Under the battery floor of a driverless tractor we want a skid pan that doesn't catch on door rails or litter. Datum on the ground below the rear axle, x to the tail.

The floor plate's underside is at z 156, from x -670 to -277, and 780 wide. Keep at least 60 mm off the ground. The tractor travels towards -x.

Two safety scanners look back past the pan from x -973, y ±320, in a band 119 to 139 above the ground. They must see along the outer faces of the rear tyres, at y ±422, whose fronts are at x -180 in that band. Expect scrapes and wet floors. We build 300 tractors a year with one pan each.

The scanners set the width, since the pan stands right in their band. With its sides at y ±360, the line from a scanner past a side's foremost point in the band, at x -647, reaches y 417 at the tyre's front. That is just inside the tyre's face at 422, so the pan hides nothing beside the tyre.

The pan is one 3 mm DC01 sheet, laser cut and folded up at both sides, the rear and the front, then welded under the floor and powder coated with the chassis. Little powder reaches the inside of the closed pan, so cavity wax is sprayed in through the side slots after the oven. No tool has to be paid for.

Its bottom slopes from 112 mm above the ground at the front to 79 at the rear. A rail or a piece of litter less than 112 mm high therefore meets a shallow ramp in forward travel, and the lowest edge still has 19 mm in hand over the limit.

A fourth fold closes the front. Without it, a mouth 44 mm high between the sheet's edge at 112 and the floor at 156 would face the travel, and scoop up litter that stands taller than 112. The fold starts 44 mm behind the floor's front edge and rises to the floor at 45°, so litter up to 156 high meets a slope there too. Its outer face ends 2 mm below the floor: the sheet's inner edge touches, and the weld fills the groove. The sides are cut back to match.

Each side has one slot, 200 × 14.

The model, in CadQuery:

```python
"""Belly pan."""

import math
import cadquery as cq

DOOR_X = (-662, -334)
DOOR_Z = (168, 838)
FLOOR_T = 12
FRONT_WALL_T = 8
FLOOR_Z, FLOOR_END = DOOR_Z[0], -277
FRONT_WALL_X = DOOR_X[0] - FRONT_WALL_T
SKID_T, SKID_Y, SKID_Z, SKID_SLOT = 3, 360, (112, 79), (20, 28, 200, 14)  # so narrow that the front scanners see along the rear tyres
LEFT = (0, -1, 0)


def sin(angle):
    return math.sin(math.radians(angle))


def tan(angle):
    return math.tan(math.radians(angle))


(front, rear), top, end = SKID_Z, FLOOR_Z - FLOOR_T, FLOOR_END - 1
knee, tip = FRONT_WALL_X + top - front, top - SKID_T * sin(45)  # the front rises at 45 degrees from the knee, until the sheet's inner edge meets the floor
fall = (front - rear) / (end - knee)
inset, rise, length, width = SKID_SLOT

# bends: inside radius SKID_T, outside radius twice that; the flats stop short of the corners
bend = 2 * SKID_T
pitch = math.degrees(math.atan(fall))
front_back, rear_back = bend * tan((45 - pitch) / 2), bend * tan((90 + pitch) / 2)
run = math.hypot(end - knee, front - rear)
stretch = math.hypot(1, fall)
slope = cq.Plane(origin=(end, 0, rear), xDir=(end - knee, 0, rear - front), normal=LEFT)

# ramp, bottom and rear wall as one bent strip
tip_x, skew = knee + front - tip, SKID_T * sin(45)
inner_dx = SKID_T * (math.sqrt(2) - stretch) / (1 - fall)
inner_knee = (knee + inner_dx, front - inner_dx + SKID_T * math.sqrt(2))
inner_rear = (end - SKID_T, rear + SKID_T * (fall + stretch))
pan = (
    cq.Workplane("XZ")
    .polyline([(knee, front), (end, rear), (end, top), (end - SKID_T, top), inner_rear, inner_knee, (tip_x + skew, top), (tip_x, tip)])
    .close()
    .extrude(SKID_Y - bend, both=True)
)
for (x, z), radius in (((knee, front), bend), ((end, rear), bend), (inner_knee, SKID_T), (inner_rear, SKID_T)):
    pan = pan.edges("|Y").edges(cq.selectors.NearestToPointSelector((x, 0, z))).fillet(radius)

# the ramp and the rear wall are wider than their bends
ramp_x, ramp_z = knee - front_back * sin(45), front + front_back * sin(45)
ramp = (
    cq.Workplane("XZ")
    .polyline([(ramp_x, ramp_z), (ramp_x + skew, ramp_z + skew), (tip_x + skew, top), (tip_x, tip)])
    .close()
    .extrude(SKID_Y - 4, both=True)
)
wall = (
    cq.Workplane("XZ")
    .polyline([(end, rear + rear_back), (end, top), (end - SKID_T, top), (end - SKID_T, rear + rear_back)])
    .close()
    .extrude(SKID_Y - 4, both=True)
)

# cheek, above its bend
cheek = (
    cq.Workplane("XZ", origin=(0, SKID_Y, 0))
    .polyline([(knee + 6, front - 6 * fall), (end - 4, rear + 4 * fall), (end - 4, top), (FRONT_WALL_X + 6, top)])
    .close()
    .extrude(SKID_T)
    .cut(cq.Workplane(slope).center(-run / 2, 0).rect(2 * run, 2 * bend).extrude(2 * SKID_Y, both=True))
)

# bend between the bottom and the cheek
y = SKID_Y - bend
section = cq.Plane(
    origin=slope.toWorldCoords((front_back - run, 0, 0)),
    xDir=(0, 1, 0),
    normal=(end - knee, 0, rear - front),
)
side_bend = (
    cq.Workplane(section)
    .moveTo(y, 0)
    .threePointArc((y + bend * sin(45), bend - bend * sin(45)), (SKID_Y, bend))
    .lineTo(SKID_Y - SKID_T, bend)
    .threePointArc((y + SKID_T * sin(45), bend - SKID_T * sin(45)), (y, SKID_T))
    .close()
    .extrude(run - front_back - rear_back)
)
side = side_bend.union(cheek)

pan = pan.union(ramp).union(wall).union(side).union(side.mirror("XZ"))
pan = pan.cut(
    cq.Workplane(slope)
    .center(-inset - length / 2, rise)
    .slot2D(length, width)
    .extrude(SKID_Y, both=True)
)

result = pan
```
